A servo's output gear takes 2.07 N m at stall from a pinion, at 3:1, and passes it to an arm that pulls 103 N sideways. Heights are on its axis from the lower bearing's top face. The lower bearing (5 x 11 x 3) lies at -3 to 0, the upper (6 x 12 x 3) from 11.1 up. The pinion has 14 teeth, module 0.4, 20 degrees, shift +0.3, at 11.2 mm centres, from 4.1 to 8.5. Over it a wheel comes within 3.8 mm of the axis; another, from 0.45 to 1.45, comes within 3.4 mm. The housing leaves a radius of 8.85 above 3.3, and of 8.1 above 9.5. Two fixed posts, with faces 1 mm off the axis toward the pinion, outside radius 6 and above 8.3, must stop the gear 90 degrees either way. Arms need 25 teeth, 5.9 across, ending at 19.5, and an M3 screw. A round-ended sensor coupler, 3.94 x 2.64 x 2.4, enters the foot. Yearly need: 20,000.

Wheel, shaft, spline, stop and sensor slot all have to keep their angle to each other, so I make them one piece. Metal injection moulding forms them together at this volume; only the M3 thread and the two journals are machined afterwards. The last mesh puts 2.07 / 0.0084 = 246 N on a tooth, which calls for a case-hardening steel: 8620 powder, the like of 16MnCr5.

The wheel has 42 teeth, shifted -0.3, 17.35 mm over the tips and 4.0 thick. Moulded metal wants even walls, so a dish 2.0 deep hollows the underside and a 2.2 mm core runs up the shaft from the slot.

The journals are 5 and 6 mm, each with a small relief at its shoulder for the grinding wheel. The shoulders are 6.0 and 7.0 mm across, so they touch only the inner rings. The 7.0 mm collar also clears the wheel beside it by about 0.3 mm. A lug 2 mm wide reaches to 7.7 mm radius and meets the posts flat. The slot is 0.04 mm tighter than the coupler, to take out play.

The model, in CadQuery:

```python
"""Output gear. The underside of its wheel is at z = 0, which is 3.9 above the lower bearing's top face.
The constants that end in _Z count from the underside of the servo, where that face is at 22.7."""

import math
import cadquery as cq

DRAFT = 0.5
SHOW_DRAFT = 3
LEAD_IN = 0.3
EDGE_R = 0.25
ROOT_R = 0.4
POST_GAP = 0.4
MOTOR_FACE_Z = 21.1
FLOOR_Z = 22.7
PRESSURE_ANGLE = 20
FIRST_WHEEL_FACE, FIRST_PINION_FACE, THIRD_PINION_FACE = 1.0, 2.6, 4.4
MODULE, TEETH, SHIFT, TIP_D, FACE = 0.4, 42, -0.3, 17.35, 4.0
BACKLASH = 0.02  # the teeth are this much thin
STUB_PROUD = 0.1
BREAK = 0.1
END_PLAY, FLOAT = 0.2, 0.05  # the play of each stack between deck and cover, and the part of it that is drawn at each thrust face
WHEEL_GAP = 0.6  # between wheels that overlap; with all end play taken up, 0.3 or more is left at every pair
BUSH_L = 1.8
BUSH_PROUD = 0.1
DECK_BUSH_Z = MOTOR_FACE_Z + BUSH_PROUD
FIRST_PINION_Z = DECK_BUSH_Z + BUSH_L + FLOAT
FIRST_WHEEL_Z = FIRST_PINION_Z + STUB_PROUD
THIRD_WHEEL_Z = FIRST_WHEEL_Z + FIRST_WHEEL_FACE + FIRST_PINION_FACE + FLOAT + THIRD_PINION_FACE
OUTPUT_Z = THIRD_WHEEL_Z - WHEEL_GAP - FACE
UPPER_BEARING_BORE = 6
LOWER_BEARING_BORE, LOWER_BEARING_WIDTH = 5, 3
UPPER_BEARING_Z = 33.8
LOWER_BEARING_Z = FLOOR_Z - LOWER_BEARING_WIDTH
SPLINE_TEETH, SPLINE_D, SPLINE_ROOT_D, SPLINE_LAND, SPLINE_L, SPLINE_TOP_Z = 25, 5.9, 5.3, 0.14, 4.7, 42.2  # 25T servo spline, parallel
SPLINE_NOSE_D, SPLINE_NOSE_H = 4.9, 0.6
ARM_SCREW_D, ARM_SCREW_PITCH, ARM_THREAD_DEPTH, ARM_HOLE_DEPTH, ARM_SINK_D = 3.0, 0.5, 5.0, 6.5, 3.6  # M3
COLLAR_D, NECK_D, RELIEF_W, RELIEF_DEPTH = 7.0, 6.0, 0.8, 0.05  # the journals are ground to js5, a light push, with a relief at each shoulder
DISH_D, DISH_DEPTH, CORE_D, CORE_L = 12.6, 2.0, 2.2, 9  # hollows that keep the walls even
STOP_R, STOP_W = 7.7, 2.0
KEY_L = 3.9
KEY_W = 2.6
KEY_H = 2.4
COUPLER_Z = LOWER_BEARING_Z + BREAK
OUTPUT_FOOT, OUTPUT_NECK, OUTPUT_H = (z - OUTPUT_Z for z in (COUPLER_Z, FLOOR_Z, SPLINE_TOP_Z))
COLLAR_H = UPPER_BEARING_Z + FLOAT - END_PLAY - OUTPUT_Z
STOP_H = UPPER_BEARING_Z - POST_GAP - OUTPUT_Z


def level(z):
    return cq.Workplane("XY", origin=(0, 0, z))


def polar(r, angle):
    return r * math.cos(angle), r * math.sin(angle)


def lean(height, angle=DRAFT):
    return height * math.tan(math.radians(angle))


def drill_point(d):
    return lean(d / 2, 90 - 118 / 2)


def turned(points):
    """A section of (radius, z) points, revolved about the upright axis."""
    return cq.Workplane("XZ").polyline(points).close().revolve(360, (0, 0), (0, 1))


def tapped_hole(top, d, pitch, thread, depth, sink_d):
    """Section of a blind, countersunk thread, from its mouth down."""
    core = d - pitch
    return [(0, top), (sink_d / 2, top), (d / 2, top - (sink_d - d) / 2), (d / 2, top - thread), (core / 2, top - thread), (core / 2, top - depth), (0, top - depth - drill_point(core))]


def half_tooth(r):
    """Half the angle that a tooth takes up at radius r."""
    angle, pitch_r = math.radians(PRESSURE_ANGLE), MODULE * TEETH / 2
    roll = math.acos(min(pitch_r * math.cos(angle) / r, 1))
    thick = MODULE * (math.pi / 2 + 2 * SHIFT * math.tan(angle)) - BACKLASH
    return thick / (2 * pitch_r) + math.tan(angle) - angle - math.tan(roll) + roll


def toothed_outline():
    """Involute teeth with round roots, a little longer than their blank."""
    pitch_r, step = MODULE * TEETH / 2, 2 * math.pi / TEETH
    root_r, tip_r = pitch_r - MODULE * (1.25 - SHIFT), TIP_D / 2 + 0.01
    foot_r = max(pitch_r * math.cos(math.radians(PRESSURE_ANGLE)), root_r + MODULE / 4)
    mid_r = (foot_r + tip_r) / 2
    foot, mid, tip = (half_tooth(r) for r in (foot_r, mid_r, tip_r))
    outline = cq.Workplane("XY").moveTo(*polar(foot_r, -foot))
    for k in range(TEETH):
        turn = k * step
        outline = (
            outline
            .threePointArc(polar(mid_r, turn - mid), polar(tip_r, turn - tip))
            .threePointArc(polar(tip_r, turn), polar(tip_r, turn + tip))
            .threePointArc(polar(mid_r, turn + mid), polar(foot_r, turn + foot))
            .threePointArc(polar(root_r, turn + step / 2), polar(foot_r, turn + step - foot))
        )
    return outline.close()


def spline():
    """The 25 parallel teeth that take the arm, with their nose."""
    step, land = 2 * math.pi / SPLINE_TEETH, SPLINE_LAND / SPLINE_D
    tooth = [(SPLINE_ROOT_D, land - step / 2), (SPLINE_D, -land), (SPLINE_D, land), (SPLINE_ROOT_D, step / 2 - land)]
    points = [polar(d / 2, k * step + turn) for k in range(SPLINE_TEETH) for d, turn in tooth]
    nose = turned([(SPLINE_NOSE_D / 2, OUTPUT_H), (SPLINE_D / 2, OUTPUT_H - SPLINE_NOSE_H), (SPLINE_D / 2, OUTPUT_H)])
    return level(OUTPUT_H - SPLINE_L).polyline(points).close().extrude(SPLINE_L).cut(nose)


def journal(bore, shoulder, end):
    """A bearing's journal from its shoulder, where it has a relief, to its lead-in."""
    r, out = bore / 2, math.copysign(1, end - shoulder)
    return [(r - RELIEF_DEPTH, shoulder), (r - RELIEF_DEPTH, shoulder + out * (RELIEF_W - LEAD_IN)), (r, shoulder + out * RELIEF_W), (r, end - out * LEAD_IN)]


def output_gear():
    """Wheel, shaft, spline and stop in one piece."""
    foot = OUTPUT_H - SPLINE_L
    neck, collar = NECK_D / 2 + lean(DISH_DEPTH - OUTPUT_NECK), COLLAR_D / 2 + lean(COLLAR_H - FACE, 2 * DRAFT)
    shaft = [(0, OUTPUT_FOOT), (LOWER_BEARING_BORE / 2 - 2 * BREAK, OUTPUT_FOOT), *journal(LOWER_BEARING_BORE, OUTPUT_NECK, OUTPUT_FOOT)[::-1], (NECK_D / 2, OUTPUT_NECK),
             (neck, DISH_DEPTH - ROOT_R), (neck + ROOT_R, DISH_DEPTH), (collar + LEAD_IN, FACE), (collar, FACE + LEAD_IN), (COLLAR_D / 2, COLLAR_H),
             *journal(UPPER_BEARING_BORE, COLLAR_H, foot), (SPLINE_D / 2 + 0.01, foot), (0, foot)]
    blank = turned([(0, 0), (TIP_D / 2, 0), (TIP_D / 2, FACE - BREAK), (TIP_D / 2 - BREAK, FACE), (0, FACE)])
    dish = level(0).circle(DISH_D / 2).extrude(DISH_DEPTH, taper=SHOW_DRAFT)
    stop_outline = cq.Sketch().rect(STOP_R, STOP_W).vertices().fillet(EDGE_R)
    stop = level(FACE).center(STOP_R / 2, 0).placeSketch(stop_outline).extrude(STOP_H - FACE, taper=DRAFT)
    key = level(OUTPUT_FOOT).slot2D(KEY_L, KEY_W).extrude(KEY_H)
    core = level(OUTPUT_FOOT + KEY_H).circle(CORE_D / 2).extrude(CORE_L, taper=DRAFT)
    return (
        blank
        .intersect(toothed_outline().extrude(FACE))
        .cut(dish)
        .union(turned(shaft))
        .union(spline())
        .union(stop)
        .cut(key)
        .cut(core)
    )


arm_hole = turned(tapped_hole(OUTPUT_H, ARM_SCREW_D, ARM_SCREW_PITCH, ARM_THREAD_DEPTH, ARM_HOLE_DEPTH, ARM_SINK_D))

result = output_gear().cut(arm_hole)
```
